A screen between the windings of a 230 V induction heater and the electronics below must stop their field, from 21 kHz up, and serve as the earthing point; 4,000 a year. From the plate's axis, it is clamped by 3.5 mm screws between a coil carrier of radius 156.5 mm and seven 8 mm posts, three at radius 103 mm (front ±60° and rear) and four at radius 163 mm (front ±30° and ±150°), any of which may pass 196 N, in a space of 3.4 mm above a heat sink. A fan duct 100 mm square, centred 100 mm to the front, must also feed air to the windings, whose six 4 mm leads leave side by side over the left edge, 15° toward the rear, on a straight protective trim 95 mm long, and the earth leads arrive on the right at radius 168 mm with M4 ring lugs.

The field induces currents in the sheet that cancel it below, so the sheet must conduct well and not be magnetic; steel would heat up. Aluminium 5052 does this, and is soft enough for a pressed-in earth stud.

At 1.2 mm it is about 1.6 skin depths thick at 21 kHz (skin depth 0.78 mm), and it leaves 2.2 mm to the heat sink. On a single post, 196 N presses it with 196 / 38 mm² = 5 MPa.

The disc is as wide as the coil carrier, with four ears for the outer posts. A fifth ear, 16 mm wide, brings the stud's hole out beyond the carrier, where a nut can be reached.

Air passes through eight holes of 14 mm above the fan duct. One opening of the same area would be 40 mm wide and let more field through. On the left the edge is cut straight, 149 mm from the axis, which gives a 95.7 mm chord for the trim. A flat outline needs only the laser and no tool.

The model, in OpenSCAD:

```openscad
// Screen.

$fn = 96;

CARRIER_R = 156.5;
AIR_OUTLET_W = 115;
AIR_OUTLET_ANGLES = [15, 90, 165];  // from the right, by way of the rear; the windings' leads leave at the last
RING_R = 103;
RING_POST_ANGLES = [-60, 60, 180];  // of the three inner posts, from the front
EAR_R = 163;
EAR_ANGLES = [30, 150];  // of the four outer posts, either side of the front
EAR_W = 12;
POST_HOLE = 4;
SCREEN_T = 1.21;
SCREEN_VENT_D = 14;
SCREEN_VENTS = [
    for (r = [62, 80, 120, 138]) [r, 270],
    for (r = [65, 83], angle = [240, 300]) [r, angle]
];  // over the fan: radius, angle
SCREEN_FLAT = 149;
EARTH_AT = [168, 0];
EARTH_EAR_W = 16;  // width of the ear that brings the stud out beyond the carrier's rim
eps = 0.01;

// Points about the plate's axis, at each angle to the left and the right of the front, which is -y.
function either_side(radius, angles) =
    [for (a = angles, s = [-1, 1]) [s * radius * sin(a), -radius * cos(a)]];

function polar(radius, angle) = [radius * cos(angle), radius * sin(angle)];

RING_POSTS = [for (a = RING_POST_ANGLES) [RING_R * sin(a), -RING_R * cos(a)]];
EAR_POSTS = either_side(EAR_R, EAR_ANGLES);

module ear(at, width) {
    hull()
        for (k = [0.9, 1])
            translate(k * at) circle(d = width);
}

module holes(points, d) {
    for (p = points)
        translate([p[0], p[1], -eps]) cylinder(d = d, h = SCREEN_T + 2 * eps);
}

module outline() {
    difference() {
        circle(CARRIER_R, $fn = 360);
        rotate(AIR_OUTLET_ANGLES[2])
            translate([SCREEN_FLAT, -AIR_OUTLET_W / 2])
                square([EAR_W, AIR_OUTLET_W]);
    }
    for (at = EAR_POSTS) ear(at, EAR_W);
    ear(EARTH_AT, EARTH_EAR_W);
}

difference() {
    linear_extrude(SCREEN_T) outline();
    holes(concat(RING_POSTS, EAR_POSTS), POST_HOLE);
    holes([EARTH_AT], 4);  // self-clinching stud M4
    holes([for (vent = SCREEN_VENTS) polar(vent[0], vent[1])], SCREEN_VENT_D);
}
```
